The last gear of a small robot's wheel drive turns the wheel shaft at up to 179 rpm, with 0.10 N·m at stall and frequent reversals, since the robot balances on its wheels. It sits on a 5 mm steel seat with one flat, 2.1 from the axis; from the step where that flat begins, the seat runs on for 5.2 mm and the housing follows at 5.4, while another gear turns 0.5 before the step. It is driven at 4 to 1 by a polyamide pinion of 12 teeth, module 0.5, 20°, shifted out by 0.3, 15 mm away, whose teeth reach from 0.5 before the step to 5.0 past it. Greased, closed housing; 40,000 a year.

Four to one on 12 teeth makes 48 teeth, shifted in by 0.3 to keep the centre distance of 15 mm. Acetal suits the polyamide pinion, as unlike plastics wear each other less, and a mould makes the teeth at no extra cost.

The full 5 mm of width is used, because this gear carries the highest tooth force of the drive, 0.10 / 0.012 = 8.3 N. Acetal that thick would shrink unevenly and pull the teeth out of round. So both faces are sunk by 1.5 between hub and rim, which leaves a 2 mm web in the middle.

The bore is D-shaped and 4.92 across on a 5 mm seat. It is pressed on, so reversals find no play on the shaft, and the flat carries the torque. The gear rests against the step where the flat begins. The hub is 9 across, which leaves 2 mm of wall round the seat.

The part in CadQuery (millimetres):

```python
"""Output gear."""

import math
import cadquery as cq

MODULE, SHIFT, BACKLASH = 0.5, 0.3, 0.05
PINION_TEETH = 12
OUTPUT_TEETH = 48
OUTPUT_W = 5
SEAT_D = 5
SEAT_FLAT = 2.1


def polar(radius, angle):
    return (radius * math.cos(math.radians(angle)), radius * math.sin(math.radians(angle)))


def tip_radius(teeth):
    return MODULE * (teeth / 2 + 1 + (SHIFT if teeth <= PINION_TEETH else -SHIFT))


def gear_outline(teeth):
    """Involute teeth of 20 degrees, one on +X; pinions are shifted out and wheels in."""
    shift, pitch, tip = SHIFT if teeth <= PINION_TEETH else -SHIFT, MODULE * teeth / 2, tip_radius(teeth)
    base, root = pitch * math.cos(math.radians(20)), tip - 2.25 * MODULE
    involute = lambda r: math.tan(math.acos(base / r)) - math.acos(base / r)
    thick = MODULE * (math.pi / 2 + 2 * shift * math.tan(math.radians(20))) - BACKLASH
    half = lambda r: math.degrees(thick / 2 / pitch + involute(pitch) - involute(max(r, base)))
    at = lambda r, side, n: polar(r, 360 * n / teeth + side * half(r))
    start = max(base, root)
    middle = (start + tip) / 2

    outline = cq.Workplane("XY").moveTo(*at(root, -1, 0))
    for k in range(teeth):
        if k > 0:
            outline = outline.lineTo(*at(root, -1, k))
        if start > root:
            outline = outline.lineTo(*at(start, -1, k))
        outline = (
            outline.threePointArc(at(middle, -1, k), at(tip, -1, k))
            .lineTo(*at(tip, 1, k))
            .threePointArc(at(middle, 1, k), at(start, 1, k))
        )
        if start > root:
            outline = outline.lineTo(*at(root, 1, k))
    return outline.close()


def d_outline(d, flat):
    """A shaft's section with its flat toward +Y."""
    x = math.sqrt(d * d / 4 - flat * flat)
    return cq.Workplane("XY").moveTo(-x, flat).threePointArc((0, -d / 2), (x, flat)).close()


gear = gear_outline(OUTPUT_TEETH).extrude(OUTPUT_W)
for z in (0, OUTPUT_W - 1.5):
    recess = (
        cq.Workplane("XY", origin=(0, 0, z))
        .circle(tip_radius(OUTPUT_TEETH) - 2.6)
        .circle(SEAT_D / 2 + 2)
        .extrude(1.5)
    )
    gear = gear.cut(recess)
gear = gear.cut(d_outline(SEAT_D - 0.08, SEAT_FLAT).extrude(OUTPUT_W))

result = gear
```
